This body section joins the filter to the gear section of a water-driven tank washing head. It holds 150 bar, tested at 225. We need 300 a year.

Measure from the gear section's shoulder towards the inlet:
- The gear section is 65 mm across. Its spigot has an M56 × 1.5 male thread to 11 mm, then a 51.95 mm pilot to 21, with an O-ring at 16 to 18.7. The joint is tightened to 80 N m from outside.
- A loose diffuser disc, 43.95 mm across, lies at 21.25 to 27.25 mm, against a fixed wall in the gear section, with an O-ring in its edge. Its downstream 1.2 mm is a 47 mm rim. The body must not close with the disc upside down.
- The disc's inlets lie within 17.7 mm of the axis.

The filter flange is 6 mm thick and held by four M6 × 14 screws on a 43 mm circle. From its face rise a 29.95 mm spigot, 6 mm long with an O-ring, and a 24 mm cage, 15.25 mm long. Water leaves through the cage's side.

Turned from 316 bar, which is free of pores and resists wash water; the spanner notches are milled and the edges tumbled.

At 65 mm outside, flush with the gear section, the wall round the 52 mm pilot bore is 6.5 mm. Hoop stress at the bore is 15 × (65² + 52²) / (65² − 52²) = 68 MPa, and 102 at the test. The length of 43 mm leaves 0.5 mm between cage and diffuser.

The 30 mm filter bore leaves a 3 mm ring round the cage for the water. It opens into a 36 mm chamber that covers all the disc's inlets.

A recess of 47.5 mm takes the disc's rim. Upside down, the rim stands on that step, the disc sits about 4.5 mm too high, and the thread can't close.

Cones at the bores lead the O-rings in. Twelve notches, 2.3 mm deep with round floors, take a spanner for 80 N m. The M6 holes are tapped 9.5 mm deep for screws that reach 8.

The part in build123d (millimetres):

```python
"""Inlet housing.

z = 0 is the face that the filter flange lies on. The gear section's shoulder is at z = 43, and the brief measures down from there.
The heights named Z_ count from the outside of the flange screws' heads, 10 mm below z = 0.
"""

import math
from build123d import *

EDGE = 0.5  # chamfer on edges and lead-ins
FINE_EDGE = 0.3
END_PLAY = 0.25  # room at the end of a stack of pieces
DRILL_POINT = 140
BODY_D = 65
INLET_H = 43
NOTCHES, NOTCH_D, NOTCH_AT, NOTCH_END_R = 12, 20, 40.2, 2  # grip for a spanner
NOTCH_H = 8.5
JOINT_D = 56
JOINT_L = 11
RELIEF_W = 2.5
RELIEF_OVER = 0.6
PILOT_D = 52
SOCKET_L = 21.5
LEAD_L, LEAD_D = 1.5, 1.2  # the cone that an O-ring slides in on
FLANGE_T = 6
BOLT_D = 6
BOLT_HEAD = 4
BOLT_PCD = 43
BOLT_TURN = 15
BOLT_CORE = 5
BOLT_TAPPED = 9.5
BOLT_DRILLED = 11.5
FILTER_BORE = 30
CHAMBER_D = 44  # the diffuser's seat
DIFFUSER_T = 6
PLENUM_D = 36
PLENUM_L = 2
RIM_T = 1.2
RIM_SEAT_D = 47.5
Z_FLANGE = BOLT_HEAD
Z_INLET = Z_FLANGE + FLANGE_T
Z_BAND = Z_INLET + INLET_H
Z_DIVIDER = Z_BAND - SOCKET_L + END_PLAY
Z_DIFFUSER = Z_DIVIDER - DIFFUSER_T  # the flow presses the diffuser on the fixed wall in the gear section, at Z_DIVIDER


def chamfered(corners):
    """The corners of a half section as plain (diameter, z) points, with their chamfers cut."""
    points = []
    for k, (d, z, *size) in enumerate(corners):
        if not size:
            points.append((d, z))
            continue
        for other in (corners[k - 1], corners[(k + 1) % len(corners)]):
            part = size[0] / math.hypot((other[0] - d) / 2, other[1] - z)
            points.append((d + (other[0] - d) * part, z + (other[1] - z) * part))
    return points


def half_section(corners):
    return Face(Wire.make_polygon([(d / 2, 0, z) for d, z in chamfered(corners)]))


def groove_section(groove):
    """A groove is (floor diameter, mouth diameter, from z, to z)."""
    floor, mouth, low, high = groove
    mouth += math.copysign(FINE_EDGE, mouth - floor)
    return half_section([(floor, low), (mouth, low), (mouth, high), (floor, high)])


def point_length(d):
    return d / 2 / math.tan(math.radians(DRILL_POINT / 2))


def drilled_section(d, mouth, end):
    """A drilled hole from z = mouth to z = end, with the drill's point beyond."""
    return half_section([(0, mouth), (d, mouth), (d, end), (0, end + math.copysign(point_length(d), end - mouth))])


def polar(radius, degrees):
    return radius * math.cos(math.radians(degrees)), radius * math.sin(math.radians(degrees))


def notch(z, length):
    """One spanner notch on +X, from the end face at z; a negative length runs downward."""
    with BuildPart() as scallop:
        with BuildSketch(Plane.XY.offset(z)):
            with Locations((NOTCH_AT, 0)):
                Circle(NOTCH_D / 2)
        extrude(amount=length)
        fillet(scallop.edges().group_by(Axis.Z)[-1 if length > 0 else 0], NOTCH_END_R)
    return scallop.part


def socket_corners(mouth, way):
    """The female half of a body joint, from its mouth to its floor."""
    throat = JOINT_L + RELIEF_W
    corners = [(JOINT_D, 0, EDGE), (JOINT_D, throat), (PILOT_D + LEAD_D, throat), (PILOT_D, throat + LEAD_L), (PILOT_D, SOCKET_L)]
    return [(d, mouth + way * s, *size) for d, s, *size in corners]


INLET_FLOOR, RIM_SEAT, DIFFUSER_ROOM = INLET_H - SOCKET_L, Z_DIVIDER - RIM_T - END_PLAY - Z_INLET, Z_DIFFUSER - 2 * END_PLAY - Z_INLET
INLET_SECTION = [(FILTER_BORE + LEAD_D, 0), (BODY_D, 0, EDGE), (BODY_D, INLET_H, EDGE), *socket_corners(INLET_H, -1), (RIM_SEAT_D, INLET_FLOOR, FINE_EDGE), (RIM_SEAT_D, RIM_SEAT),
                 (CHAMBER_D + LEAD_D, RIM_SEAT), (CHAMBER_D, RIM_SEAT - RIM_T), (CHAMBER_D, DIFFUSER_ROOM), (PLENUM_D, DIFFUSER_ROOM, FINE_EDGE),
                 (PLENUM_D, DIFFUSER_ROOM - PLENUM_L), (FILTER_BORE, DIFFUSER_ROOM - PLENUM_L, EDGE), (FILTER_BORE, LEAD_L)]
INLET_RELIEF = (JOINT_D + RELIEF_OVER, JOINT_D, INLET_H - JOINT_L - RELIEF_W, INLET_H - JOINT_L)
BOLT_PLACES = [polar(BOLT_PCD / 2, BOLT_TURN + 90 * k) for k in range(4)]

with BuildPart() as housing:
    revolve(half_section(INLET_SECTION), Axis.Z)
    revolve(groove_section(INLET_RELIEF), Axis.Z, mode=Mode.SUBTRACT)
    with PolarLocations(0, NOTCHES):
        add(notch(0, NOTCH_H), mode=Mode.SUBTRACT)
    with BuildPart(mode=Mode.PRIVATE) as tapped:
        revolve(drilled_section(BOLT_CORE, 0, BOLT_DRILLED), Axis.Z)
        revolve(half_section([(0, 0), (BOLT_D + 2 * FINE_EDGE, 0), (BOLT_D, FINE_EDGE), (BOLT_D, BOLT_TAPPED), (0, BOLT_TAPPED)]), Axis.Z)
    with Locations(*BOLT_PLACES):
        add(tapped.part, mode=Mode.SUBTRACT)

result = housing.part
```
